This pipe lets the gas out of the silencer of a 140 cm³ two-stroke twin, on an unmanned helicopter.

Measured along the silencer's axis from its inlet end:
- the can is a round shell, 48.4 mm in the bore and 310 mm long;
- two inlet pipes end 12 mm inside it;
- the outlet plate lies from 310 to 311.5 mm, with a central hole of 20.3 mm, in which the pipe is welded.

Requirements:
- The can's first lengthwise resonance should not be passed straight out.
- Gas from the inlets must not blow directly into the pipe's mouth at close range.
- The outer end stands at least 10 mm clear of the plate, beyond the weld.
- About 17 litres of fresh charge a second pass at full speed, at around 500 °C once burnt.
- Ten a year.

Where the mouth sits matters most. A closed can's first lengthwise resonance has its pressure node at mid-length, here 155 mm. A pipe 180 mm long, left standing out to 325 mm, has its mouth at 145 mm, close to that node. It is then 133 mm from the ends of the inlet pipes, and 13.5 mm stand outside the plate.

The hole asks for a 20 mm tube. A 1 mm wall leaves an 18 mm bore, or 254 mm². Heated to 500 °C, 17 litres a second become about 45, which flow at some 175 m/s, roughly a third of the speed of sound in that gas. Back pressure is still to be tested on the engine.

The material is stainless 304, for the heat and for the weld. The piece is plain tube, sawn to length and polished with the welded exhaust.

CAD program (CadQuery, mm):

```python
"""Tailpipe, along z from its mouth inside the can, which lies 145 mm from the can's inlet end."""

import cadquery as cq

PIPE_D = 20
PIPE_WALL = 1
TAILPIPE_L = 180

result = (
    cq.Workplane("XY")
    .circle(PIPE_D / 2)
    .circle(PIPE_D / 2 - PIPE_WALL)
    .extrude(TAILPIPE_L)
)
```
